The track closes a roller pump from below and squeezes eight silicone tubes. Datum: middle of the rotor; x along it, y sideways, z up, pump shut.

- The rollers' outer radius is 12.98 mm, 45° apart. Tubes: 3 mm, bore 1.1, at x ±31.5 and between. They must be pressed to 0.8 of two walls, with one roller always sealing.
- Hinge: 5 mm shoulder screws, 8 mm long, on both sides of a boss 30.2 mm wide, at x 52, z -19. The track swings down 70°.
- Front: it fits round an end piece 41.8 mm wide, x -66 to -55.5, down to z -18, and is centred by it. Behind that the end piece goes on to x -46, 36 mm wide and just as deep. A latch 26 mm wide hooks 2 mm under the track, at z -22, x -61 to -59.
- Cassette toes, out to y ±18.85 at z 20 to 23.9, must be trapped. The lid above starts at z 24.
- Rear: an inductive proximity sensor, 4 mm in diameter with a range of 1 mm on all metals, must see the shut track. It lies along x, its face at x 52.5, y -21, z 8.

The tubes press down with 95 N. It is opened daily.

The gap under the rollers decides whether the tubes seal, so the bed's shape and stiffness come first. Two walls are 1.9 mm; 0.8 of that is 1.52 mm, which puts the bed at a radius of 14.5 mm. It spans 60°, more than the 45° between rollers, so one always seals. Beyond that the bed blends into walls 38 mm apart.

The track is milled from one piece of aluminium 6061, and the bed finished with a ball mill. Anodising guards it against the rubbing tubes. The floor is 11.5 mm thick under the bed; even alone it sags less than 0.01 mm under 95 N.

The walls rise to z 23.6 and stand 0.15 mm outside the toes, so they cannot slide out. Room of 0.4 mm stays under the lid.

In front, a pocket takes the end piece with 0.1 mm a side and centres the track. A lip 3 mm thick is left for the latch. At the rear, two arms straddle the hinge boss. Above z -13 they end at x 52, 0.5 mm short of the sensor.

The part in build123d (millimetres):

```python
"""Track."""

from math import cos, radians, tan
from build123d import *

UP = (0, 0, 1)
LEFT = (0, 1, 0)
CUT = Mode.SUBTRACT
pump_half = 24
pump_front = -67
roof = 24
gap_half = 42
track_r, bed_angle, bed_blend, channel_half = 14.5, 30, 8, 19  # the bed presses this far to each side; the walls stand clear of the tubes
bearing_x = 46
track_half, track_bottom, track_floor, track_end, lip, hook_z, cheek_half = 23, -26, -19, 57, -61, -22, 20.9
overtravel, track_chamfer = 0.4, 1  # the track lifts past the hook, and the tubes press it back onto it
hinge_at = (52, 0, -19)
boss_half = 15.1
latch_w = 26


def at(point, out=UP, across=None):
    """The place at a point whose z axis points out."""
    return Plane(origin=point, x_dir=across, z_dir=out).location


def block(x, y, z, r=0, mode=Mode.ADD):
    """A box between two limits on each axis, its upright edges rounded."""
    box = Solid.make_box(x[1] - x[0], y[1] - y[0], z[1] - z[0], Plane((x[0], y[0], z[0])))
    add(box.fillet(r, box.edges().filter_by(Axis.Z)) if r else box, mode=mode)


def both(half):
    return -half, half


def holes(places, d, deep, home=Location()):
    """Holes that go in against each place's z axis; home is where the piece stands among those places."""
    add([Solid.make_cylinder(d / 2, deep, Plane(home.inverse() * p).offset(-deep)) for p in places], mode=CUT)


def corners(sketch, *points):
    return [sketch.vertices().sort_by_distance((*p, 0))[0] for p in points]


front, rim = pump_front + 1, roof - overtravel
keel = -track_r / cos(radians(bed_angle))
side = [(channel_half, keel + channel_half * tan(radians(bed_angle))), (channel_half, rim - track_chamfer), (channel_half + track_chamfer, rim)]
with BuildPart() as track:
    with BuildSketch(Plane.XY.offset(track_bottom)) as plan:
        Polygon((front, 0), (track_end, 0), (track_end, track_half), (-gap_half, track_half), (-bearing_x, pump_half), (front, pump_half), align=None)
        fillet(corners(plan, (-gap_half, track_half)), 10)
        fillet(corners(plan, (front, pump_half)), 1.5)
        mirror(about=Plane.XZ)
    extrude(amount=rim - track_bottom)
    with BuildSketch(Plane.YZ) as channel:
        Polygon((0, keel), *side, *[(-y, z) for y, z in side[::-1]], align=None)
        fillet(channel.vertices().group_by(Axis.Y)[1], bed_blend)
        fillet(corners(channel, (0, keel)), track_r)
    extrude(amount=pump_front, both=True, mode=CUT)
    # room for the end piece, the latch, the hinge boss and the sensor
    block((2 * front, 2 - gap_half), both(cheek_half + 0.1), (track_floor, roof), 6.5, CUT)
    block((2 * front, lip), both(latch_w / 2 + 3.5), (track_bottom, track_floor), 3.2, CUT)
    block((2 * front, lip + 4), both(latch_w / 2 + 3.5), (track_bottom, hook_z), 3.2, CUT)
    block((39.5, 2 * track_end), both(boss_half + 0.15), (track_bottom, roof), 3.2, CUT)
    block((hinge_at[0], track_end), both(pump_half), (hinge_at[2] + 6, roof), mode=CUT)
    holes([at(hinge_at, LEFT) * Pos(Z=pump_half)], 5, 2 * pump_half)

result = track.part
```
